A servo motor needs a shell round its resolver that also carries the signal connector. Measure from its front face, z to the rear, x across, y up.

- Outline: 96 square, with corners recessed to leave lobes 60 wide, flush with the motor.
- Front: a 71.9 pilot, 2 high; a flat face for an O-ring of 74 bore; M4 × 30 screws at (43.3, 25) and every 90°, which enter the shield by 7; a 3 mm dowel at (39.5, 21), standing out 2.
- Inside: resolver, guard, sockets, plugs and leads, up to radius 33 and z 32.
- Top: connector at x 12, z 20.5, seat 48.2 above the axis, M3 screws on a 22.6 square, 16 mm lead hole, gasket 23.4 × 1.
- Rear: cover face at z 35.5, held by M5 screws at (42.5, −24) and opposite, which enter 8.5; a foam seal pressed to 1 mm; four lugs on the cover, at 45° and every 90°, which reach in to z 32.5 at up to radius 39.2 and centre it in the room's inner corners.
- Splash-proof, about 115 °C, 20,000 a year.

The load is small, so sealing and casting shape this piece. It is die cast in A380 with walls of about 3.7 mm. The outside is widest at the parting line, 1.2 mm behind the front face, and narrows both ways, so it leaves the die.

The room is open to the rear for plugging in the leads. A 72 mm bore in the front wall fits the pilot. The dowel's hole is 3.2 mm, because the dowel only sets the angle.

The M4 heads sit in side notches at z 23. At the rear, the seal's land lies at z 34.5, and two stops round the M5 threads rise 1 mm above it. The cover screws therefore pull metal to metal, and the foam keeps its set thickness. The M5 threads are 10 deep. On top, ribs along the roof give metal for the connector's blind threads, and a 0.8 recess squeezes its gasket by a fifth.

The model, in FreeCAD:

```python
"""Housing."""

import math

import FreeCAD as App
import Part
from FreeCAD import Vector

FRAME = 96
LOBE = 60
EDGE_R = 2.5
RECESS_R = 7.5
DRAFT = 0.6  # outside walls
CORE_DRAFT, CAST_R = 1.5, 0.8
STOCK = 0.6  # on faces that are machined
LEAD_IN = 0.5
BEVEL_H, BEVEL_ANGLE = 1.2, 25  # front edge of housing and cover, up to the parting line
FRONT_L = 36.5
SHEET = 0.5
END_SHEETS, CORE_SHEETS = 5, 144
CORE_L = CORE_SHEETS * SHEET
REAR_L = 30.5
HOUSING_L = 34.5
COVER_GAP = 1
X_CORE = FRONT_L + END_SHEETS * SHEET
X_CORE_END = X_CORE + CORE_L
X_REAR = X_CORE_END + END_SHEETS * SHEET
X_HOUSING = X_REAR + REAR_L
HOUSING_DOWEL_AT = (39.5, 21)
DOWEL_L = 8
DOWEL_IN = 6
DOWEL_HOLE = 3.2
HOUSING_SCREW_AT = (43.3, 25)
HOUSING_SEAT = 23
HOUSING_SCREW_ROOM = 4.3
COVER_SCREW_AT = (42.5, -24)
COVER_SCREW_D = 5
PITCH = {3: 0.5, 4: 0.7, 5: 0.8, 6: 1}
CLEARANCE = {3: 3.4, 4: 4.5, 5: 5.5, 6: 6.6}
CORE_STOCK = 0.5  # by which a cored hole is narrower than its drill
COVER_THREAD = 10
PAD_THREAD = 5.6
HOUSING_PILOT_D = 72
SCREW_BOSS = (36.2, 17.8)
PAD_RIB_W, PAD_RIB_Y = 7.4, 39.8  # under a receptacle's screws
HOUSING_WALL, COVER_BOSS_R, COVER_STOP_R = 3.7, 7.2, 3.9
COVER_CORE_AT, COVER_CORE_D, COVER_CORE_L = (41.5, -23.5), 6.5, 20  # the pin that cores a cover screw's boss from the front
SIGNAL_AT = (164.5, 12)
PAD_TOP, PAD_W = 48.2, 29
LEAD_HOLE_D, LEAD_DEPTH = 16, 9
GASKET_SEAT_D, GASKET_SEAT_DEPTH = 25, 0.8  # squeezes the gasket by a fifth when the base lies on its pad
BASE_HOLES = 22.6


def turned(x, y, angle):
    c, s = math.cos(math.radians(angle)), math.sin(math.radians(angle))
    return x * c - y * s, x * s + y * c


def swung(corners, angle):
    return [(*turned(x, y, angle), *rest) for x, y, *rest in corners]


def around(corners, count):
    return [c for k in range(count) for c in swung(corners, 360 * k / count)]


def bends(corners, z, inset=0):
    """Start, middle, end and centre of each corner's arc, counterclockwise; at a sharp corner they coincide."""
    places = []
    for k, (x, y, *radius) in enumerate(corners):
        at = Vector(x, y, z)
        before = Vector(*corners[k - 1][:2], z)
        after = Vector(*corners[(k + 1) % len(corners)][:2], z)
        way_in, way_out = (at - before).normalize(), (after - at).normalize()
        out_1, out_2 = Vector(way_in.y, -way_in.x, 0), Vector(way_out.y, -way_out.x, 0)
        miter = (out_1 + out_2) * (1 / (1 + out_1.dot(out_2)))
        if radius:
            r = math.copysign(radius[0], way_in.cross(way_out).z)  # negative in a recess
            centre = at - miter * r
            middle = (out_1 + out_2).normalize()
            r -= inset
            places.append((centre + out_1 * r, centre + middle * r, centre + out_2 * r, centre))
        else:
            places.append((at - miter * inset,) * 4)
    return places


def figure(corners, z=0, inset=0):
    """A face through corners (x, y) or (x, y, radius)."""
    places = bends(corners, z, inset)
    edges = []
    for k, (start, middle, end, _) in enumerate(places):
        if len(corners[k]) > 2:
            edges.append(Part.Arc(start, middle, end).toShape())
        edges.append(Part.LineSegment(end, places[(k + 1) % len(places)][0]).toShape())
    return Part.Face(Part.Wire(edges))


def drafted(corners, start, end, angle):
    """A prism along z that narrows from start to end."""
    inset = abs(end - start) * math.tan(math.radians(angle))
    near, far = bends(corners, start), bends(corners, end, inset)
    faces = [figure(corners, start), figure(corners, end, inset)]
    for k, corner in enumerate(corners):
        following = (k + 1) % len(corners)
        if len(corner) > 2:
            first, _, last, centre = near[k]
            a, b = first - centre, last - centre
            slant = Part.LineSegment(first, far[k][0]).toShape()
            faces.append(slant.revolve(centre, a.cross(b), math.degrees(a.getAngle(b))))
        wall = [near[k][2], near[following][0], far[following][0], far[k][2], near[k][2]]
        faces.append(Part.Face(Part.makePolygon(wall)))
    return Part.makeSolid(Part.makeShell(faces))


def cast_room(corners, mouth, floor, angle=CORE_DRAFT):
    """What a core of the die leaves free: drafted, and rounded at its floor."""
    core = drafted(corners, mouth, floor, angle)
    return core.makeFillet(CAST_R, [e for e in core.Edges if abs(e.CenterOfMass.z - floor) < 0.01])


def level(z):
    return App.Placement(Vector(0, 0, z), App.Rotation())


def bores(places, d, depth, plane):
    """Flat-bottomed holes from a plane, against its normal."""
    holes = [Part.makeCylinder(d / 2, depth, Vector(x, y, 0), Vector(0, 0, -1)) for x, y in places]
    return [hole.transformed(plane.toMatrix()) for hole in holes]


def drill_depth(d, thread):
    return thread + 1.6 * PITCH[d]


def tapped(places, d, thread, plane):
    """Blind tapped holes: the thread at its major diameter, and the tap drill's room below it."""
    return bores(places, d, thread, plane) + bores(places, d - PITCH[d], drill_depth(d, thread), plane)


def body_corners():
    side, lobe = FRAME / 2, LOBE / 2
    return around([(side, -lobe, EDGE_R), (side, lobe, EDGE_R), (lobe, lobe, RECESS_R)], 4)


def housing_room_corners():
    """The room in housing and cover follows the outside, round the bosses of their screws."""
    side, lobe, (x, y) = FRAME / 2 - HOUSING_WALL, LOBE / 2 - HOUSING_WALL, SCREW_BOSS
    boss_x, boss_y = COVER_SCREW_AT[0] - COVER_BOSS_R, COVER_SCREW_AT[1] + COVER_BOSS_R
    rest = [(side, y, 2), (x, y, 4), (x, lobe, 2), (lobe, lobe, 5.6)]
    return around([(boss_x, -lobe, 2), (boss_x, boss_y, 4), (side, boss_y, 2), *rest, *swung([(side, -lobe, 2.5), *rest], 90)], 2)


def head_room(at, room):
    """Corners of the notch for a screw's head, open to the side and to the nearer recess."""
    (x, y), way = at, math.copysign(1, at[1])
    corners = [(x - room, y - way * room, room - 1.5), (FRAME / 2 + 4, y - way * room), (FRAME / 2 + 4, way * (LOBE / 2 + 4)), (x - room, way * (LOBE / 2 + 4))]
    return corners if way > 0 else corners[::-1]


def notches(at, room, seat, top, count):
    return [drafted(swung(head_room(at, room), 360 * k / count), top, seat, CORE_DRAFT) for k in range(count)]


def cored(places, d, mouth, floor):
    """Tapered holes that the die's pins leave, d across at the mouth."""
    depth = abs(floor - mouth)
    tip = d / 2 - depth * math.tan(math.radians(CORE_DRAFT))
    return [Part.makeCone(d / 2, tip, depth, Vector(x, y, mouth), Vector(0, 0, floor - mouth)) for x, y in places]


def pad(y, start, end):
    """The raised seat of a receptacle, as cast."""
    top, foot = PAD_TOP + STOCK + 0.1, FRAME / 2 - 2
    return drafted([(y - PAD_W / 2, foot), (y + PAD_W / 2, foot), (y + PAD_W / 2, top, 0.6), (y - PAD_W / 2, top, 0.6)], start, end, DRAFT)


def pad_ribs(y, floor, mouth):
    """Metal for the blind threads of a receptacle, along the roof of a casting's room."""
    wall = LOBE / 2 - HOUSING_WALL
    pair = []
    for middle in (y - BASE_HOLES / 2, y + BASE_HOLES / 2):
        left, right, roof = middle - PAD_RIB_W / 2, middle + PAD_RIB_W / 2, FRAME / 2 - 1.5
        flank = [(right, PAD_RIB_Y, 3.4)] if right < wall else [(wall - 1.3, PAD_RIB_Y, 1.5), (wall + 2.5, PAD_RIB_Y - 8)]  # beside a wall it blends into it
        pair.append(drafted([(left, PAD_RIB_Y, 3.4), *flank, (flank[-1][0], roof), (left, roof)], floor, mouth, 1))
    return pair


def pad_plane(at, x0):
    """The machined seat of the receptacle at that place, in a casting that begins at x0."""
    return App.Placement(Vector(at[1], PAD_TOP, at[0] - x0), App.Rotation(Vector(1, 0, 0), -90))


def pad_cuts(at, x0):
    plane = pad_plane(at, x0)
    facing = Part.makeBox(PAD_W + 2, 60, 3, Vector(-(PAD_W + 2) / 2, -30, 0))
    return [
        facing.transformed(plane.toMatrix()),
        *bores([(0, 0)], LEAD_HOLE_D, LEAD_DEPTH, plane),
        *bores([(0, 0)], GASKET_SEAT_D, GASKET_SEAT_DEPTH, plane),
        *tapped(BASE_SCREWS, 3, PAD_THREAD, plane),
    ]


HOUSING_SCREW_PLACES = around([HOUSING_SCREW_AT], 4)
COVER_SCREW_PLACES = around([COVER_SCREW_AT], 2)
BASE_SCREWS = around([(BASE_HOLES / 2, BASE_HOLES / 2)], 4)


def bevelled_body(length, angle):
    """The outside of housing and cover: widest at the parting line, just behind the front face."""
    body = drafted(body_corners(), BEVEL_H, length, angle)
    return body.fuse(drafted(body_corners(), BEVEL_H, -STOCK, BEVEL_ANGLE)).removeSplitter()


def housing_casting():
    back, stop = HOUSING_L + STOCK, HOUSING_L + COVER_GAP + STOCK
    casting = bevelled_body(stop, DRAFT)
    gap = Part.makeCylinder(FRAME, COVER_GAP, Vector(0, 0, back))
    casting = casting.cut(gap.cut(notches(COVER_SCREW_AT, COVER_STOP_R + STOCK / 2, stop, back, 2)))
    casting = casting.fuse(pad(SIGNAL_AT[1], BEVEL_H, back)).removeSplitter()
    casting = casting.cut(cast_room(housing_room_corners(), back, HOUSING_WALL))
    casting = casting.multiFuse(pad_ribs(SIGNAL_AT[1], BEVEL_H, back)).removeSplitter()
    casting = casting.cut(Part.makeCone(HOUSING_PILOT_D / 2 - 0.6, HOUSING_PILOT_D / 2 - 0.4, HOUSING_WALL + STOCK, Vector(0, 0, -STOCK)))
    casting = casting.cut(notches(HOUSING_SCREW_AT, HOUSING_SCREW_ROOM, HOUSING_SEAT, back, 4))
    for mouth, floor in ((HOUSING_SEAT, HOUSING_SEAT / 2 + 1), (-STOCK, HOUSING_SEAT / 2 - 1)):
        casting = casting.cut(cored(HOUSING_SCREW_PLACES, CLEARANCE[4] - CORE_STOCK, mouth, floor))
    casting = casting.cut(cored(COVER_SCREW_PLACES, COVER_SCREW_D - PITCH[COVER_SCREW_D] - CORE_STOCK, stop, stop - COVER_THREAD - 1))
    casting = casting.cut(cored(around([COVER_CORE_AT], 2), COVER_CORE_D, -STOCK, COVER_CORE_L))
    return casting.removeSplitter()


bore = HOUSING_PILOT_D / 2
housing = housing_casting()
housing = housing.common(Part.makeBox(2 * FRAME, 2 * FRAME, HOUSING_L + COVER_GAP, Vector(-FRAME, -FRAME, 0)))
# The gasket's land; two stops remain, on which the screws draw the cover tight
land = Part.makeCylinder(FRAME, COVER_GAP, Vector(0, 0, HOUSING_L))
for angle in (0, 180):
    land = land.cut(figure(swung(head_room(COVER_SCREW_AT, COVER_STOP_R), angle), HOUSING_L).extrude(Vector(0, 0, COVER_GAP)))
housing = housing.cut(land)
half_section = [(0, 0), (bore + LEAD_IN, 0), (bore, LEAD_IN), (bore, HOUSING_WALL), (0, HOUSING_WALL), (0, 0)]
pilot = Part.Face(Part.makePolygon([Vector(r, 0, z) for r, z in half_section]))
housing = housing.cut(pilot.revolve(Vector(0, 0, 0), Vector(0, 0, 1), 360))
housing = housing.cut(bores(HOUSING_SCREW_PLACES, CLEARANCE[4], HOUSING_SEAT, level(HOUSING_SEAT)))
housing = housing.cut(tapped(COVER_SCREW_PLACES, COVER_SCREW_D, COVER_THREAD, level(HOUSING_L + COVER_GAP)))
housing = housing.cut(Part.makeCylinder(DOWEL_HOLE / 2, DOWEL_L - DOWEL_IN + 1, Vector(*HOUSING_DOWEL_AT, 0)))
housing = housing.cut(pad_cuts(SIGNAL_AT, X_HOUSING))

result = housing.removeSplitter()
Part.show(result)
```
